A nut is needed that turns a lead screw's rotation into the thrust of a small actuator: 100 N, 150 N at peak and 1.3 kN at an end stop, at up to 180 mm/s for half of the time, greased once for life and with no more than 0.1 mm of play along the axis. The screw is Tr8 x 6, right hand, four starts of 1.5 mm pitch; the nut sits in a piston's 14 mm bore and is clamped between the end of a hollow rod, taken as zero, and a lip 10 mm behind it with a 9.5 mm opening, while the rod's end has a socket 11.5 mm wide and 8.5 mm deep, with a 0.2 mm chamfer at its mouth. Two opposite keys, 3 mm wide, with sides straight for 3.5 mm along the axis and their feet, chamfered by 0.15 mm, 5.7 mm from it, stop the nut from turning against up to 2.1 N m at an end stop; 3,000 a year.

Life with a single greasing points to a plastic that slides well: acetal with 20% PTFE. Such a plastic needs flank area, and the clamped length of 10 mm is short, so I add an 8 mm sleeve that reaches into the rod's socket.

Of the 18 mm, about 16 mm is full thread; with the chamfered turns at both ends it offers 191 mm². At 100 N that is 0.52 MPa, and with 0.71 m/s of sliding 0.37 MPa m/s, a little under the 0.44 or so that this grade bears. An end stop makes 7 MPa there for a moment, but about 37 MPa where the barrel's shoulder, some 35 mm² without the keyways, pushes on the rod's end; that needs a test. The keyways are loaded harder still: 2.1 N m puts about 166 N on each key, which bears on 3.5 mm of length and some 0.94 mm of depth, so about 50 MPa if friction at the shoulder gives no help. That is near the yield of such a plastic, and the test must cover it too.

The barrel is 13.9 mm and the sleeve 11.3 mm in diameter, each a loose fit, since the shoulder between them takes the clamping. The nut is turned and reamed, and the thread is cut with a form tool to 0.08 mm of play. Two keyways, 2.94 mm wide, are milled to flats 5.7 mm from the axis, which leaves 1.55 mm over the thread's root and just misses the sleeve.

The part in build123d (millimetres):

```python
"""Screw nut, built from the sleeve's free end at z = 0; the rod's end, the brief's zero, lies at z = 8 and the piston's lip at z = 18."""

import math
from build123d import *

STROKE = 25
OVERTRAVEL = 1  # at each end, before a bumper meets its face
LEAD_IN = 0.5  # the screw's tip still stands so far out of the sleeve at the forward end stop
EDGE = 0.3  # chamfer of the outer edges of sleeve and barrel
FINE_PITCH = 1  # of the rod's M15 thread, whose core size is the piston's bore
COVER_LENGTH = 12
ROD_THREAD = 15
ROD_NECK = 7
ROD_SOCKET_D = 11.5
PISTON_BORE = ROD_THREAD - FINE_PITCH
BUMPER = 1.5
KEY_WIDTH = 3
KEY_FOOT = 5.7
KEY_PRESS = 0.06
KEYWAY = KEY_WIDTH - KEY_PRESS
NUT_D, NUT_BARREL, NUT_SLEEVE_D, NUT_SLEEVE = PISTON_BORE - 0.1, 10, ROD_SOCKET_D - 0.2, 8
NUT_LENGTH = NUT_SLEEVE + NUT_BARREL
SCREW_D = 8
PITCH = 1.5
STARTS = 4
FLANK = 15
LEAD = PITCH * STARTS
PITCH_D = SCREW_D - PITCH / 2
NUT_MINOR, NUT_MAJOR, BACKLASH = 6.5, 8.3, 0.08
THREAD_CHAMFER = 1  # on the screw's tip and both mouths of the nut, past the root of the thread
X_PISTON = COVER_LENGTH + OVERTRAVEL + STROKE + BUMPER
X_NUT = X_PISTON + ROD_NECK - NUT_SLEEVE
X_SCREW = X_NUT - STROKE - OVERTRAVEL - LEAD_IN
NUT_PHASE = (X_SCREW + PITCH / 2 - X_NUT) % PITCH
ON_BASE = (Align.CENTER, Align.CENTER, Align.MIN)
CUT = Mode.SUBTRACT


def cylinder(d, z0, z1, mode=Mode.ADD):
    """A round feature from z0 to z1, on the axis or at each open location."""
    with Locations((0, 0, z0)):
        Cylinder(d / 2, z1 - z0, align=ON_BASE, mode=mode)


def rims(builder, *circles):
    """The circular edges given as (diameter, z)."""
    round_edges = builder.edges().filter_by(GeomType.CIRCLE)
    return [e for e in round_edges for d, z in circles if abs(e.radius - d / 2) < 1e-4 and abs(e.arc_center.Z - z) < 1e-4]


def groove_width(d, play=0.0):
    """The width of a trapezoidal thread's groove at diameter d: in the screw, or with play in the nut."""
    return PITCH / 2 + play + (PITCH_D - d if play else d - PITCH_D) * math.tan(math.radians(FLANK))


def thread_turn(root, mouth, play=0.0):
    """One turn of one groove, from its root out past its mouth."""
    with BuildPart() as turn:
        with BuildLine() as path:
            Helix(LEAD, LEAD, PITCH_D / 2)
        with BuildSketch(Plane.XZ):
            corners = [(d / 2, side * groove_width(d, play) / 2) for d, side in ((root, -1), (mouth, -1), (mouth, 1), (root, 1))]
            Polygon(*corners, align=None)
        sweep(path=path.line, is_frenet=True)
    return turn.part


groove = thread_turn(NUT_MAJOR, NUT_MINOR - 0.4, BACKLASH)
with BuildPart() as nut:
    cylinder(NUT_SLEEVE_D, 0, NUT_SLEEVE)
    cylinder(NUT_D, NUT_SLEEVE, NUT_LENGTH)
    cylinder(NUT_MINOR, 0, NUT_LENGTH, CUT)
    chamfer(rims(nut, (NUT_SLEEVE_D, 0), (NUT_D, NUT_LENGTH)), EDGE)
    chamfer(rims(nut, (NUT_MINOR, 0), (NUT_MINOR, NUT_LENGTH)), THREAD_CHAMFER)
    with PolarLocations(KEY_FOOT, 2):
        Box(NUT_D, KEYWAY, NUT_LENGTH, align=(Align.MIN, Align.CENTER, Align.MIN), mode=CUT)
    for k in range(-STARTS - 1, math.ceil(NUT_LENGTH / PITCH) + 1):
        add(Pos(0, 0, NUT_PHASE + k * PITCH) * groove, mode=CUT)

result = nut.part
```
